- Covers an upright servo motor on a robot's turning deck, so that no hand or sleeve meets it.
- Datum: the deck face on the turning axis, X forward.
- Motor: 130 mm square, 190 mm tall, centred 84 mm behind the datum. Its top 34 mm is a round cap, 91 mm across, with its edge rounded by 3 mm. It gets warm, up to about 60 °C.
- Four posts with M5 threads end 195 mm above the deck, at x +14 and −86, y ±74 mm.
- In front lies a cross barrel of 107 mm radius, its axis 160 mm ahead and 155 mm up.
- Side walls of the turret stand 198 mm apart.
- It turns at 190 degrees a second and carries only itself.
- 100 a year; no mould over 6,000 euros.

A deep box of this size would need an injection mould well over the limit, so at 100 a year I print it. ASA stays firm at the motor's 60 °C.

The wall is 3 mm. The hood is 192 mm wide, which leaves 3 mm to each turret wall, and its top lies 201 mm above the deck. Inside there are 8 mm over the motor and 9 mm behind it. The slope between back and roof passes 2.8 mm from the edge of the motor's cap. Set 3 mm further forward, it would leave only 0.4 mm, and a print of this size can be off by more than that. The front is open, and a cut of 108 mm radius follows the barrel with 1 mm to spare.

Four 12 mm bosses under the roof rest on the posts and make it 6 mm thick at the screws, so the M5 heads don't pull through. It prints upside down with its outer top on the bed, and the bosses grow upward from the roof. The back corners are rounded and the top edges bevelled.

CAD program (CadQuery, mm):

```python
"""Hood. The black hood over the turning deck's motor. Z = 0 lies 325 mm below the deck face."""

import cadquery as cq

CLEAR = {3: 3.4, 4: 4.5, 5: 5.5, 6: 6.6, 8: 9, 10: 11, 12: 13.5, 16: 18}

SHOULDER_X, SHOULDER_Z = 160, 480
DECK_Z = 325
J2_BARREL_R = 107
HOOD_TOP, HOOD_HALF, HOOD_BACK, COVER_WALL = 526, 96, -161, 3
HOOD_POST = HOOD_TOP - DECK_Z - 6


def hood_block(inset):
    back, half = HOOD_BACK + inset, HOOD_HALF - inset
    block = (
        cq.Workplane("XY", origin=(back, 0, DECK_Z + 0.5 - inset))
        .box(120 - back, 2 * half, HOOD_TOP - DECK_Z - 0.5, centered=(False, True, False))
        .edges("|Z and <X")
        .fillet(52 - inset)
        .faces(">Z")
        .edges("not >X")
        .chamfer(13 - 0.6 * inset)
    )
    # the slope, 2.8 clear of the motor's cap
    slope = (
        cq.Workplane("XZ")
        .polyline([(back - 4, 476 - inset), (back + 33, HOOD_TOP + 1 - inset), (back + 33, 560), (back - 4, 560)])
        .close()
        .extrude(110, both=True)
    )
    return block.cut(slope)


posts = cq.Workplane("XY", origin=(-36, 0, DECK_Z + HOOD_POST)).rarray(100, 148, 2, 2)

barrel_r = J2_BARREL_R + 1
barrel = (
    cq.Workplane("XZ")
    .moveTo(SHOULDER_X - barrel_r, 300)
    .lineTo(SHOULDER_X - barrel_r, SHOULDER_Z)
    .tangentArcPoint((SHOULDER_X, SHOULDER_Z + barrel_r), relative=False)
    .lineTo(SHOULDER_X, 300)
    .close()
    .extrude(150, both=True)
)

result = (
    hood_block(0)
    .cut(hood_block(COVER_WALL))
    .union(posts.circle(12 / 2).extrude(HOOD_TOP - 1 - DECK_Z - HOOD_POST))
    .cut(barrel)
    .cut(posts.circle(CLEAR[5] / 2).extrude(HOOD_TOP - DECK_Z - HOOD_POST, combine=False))
)
```
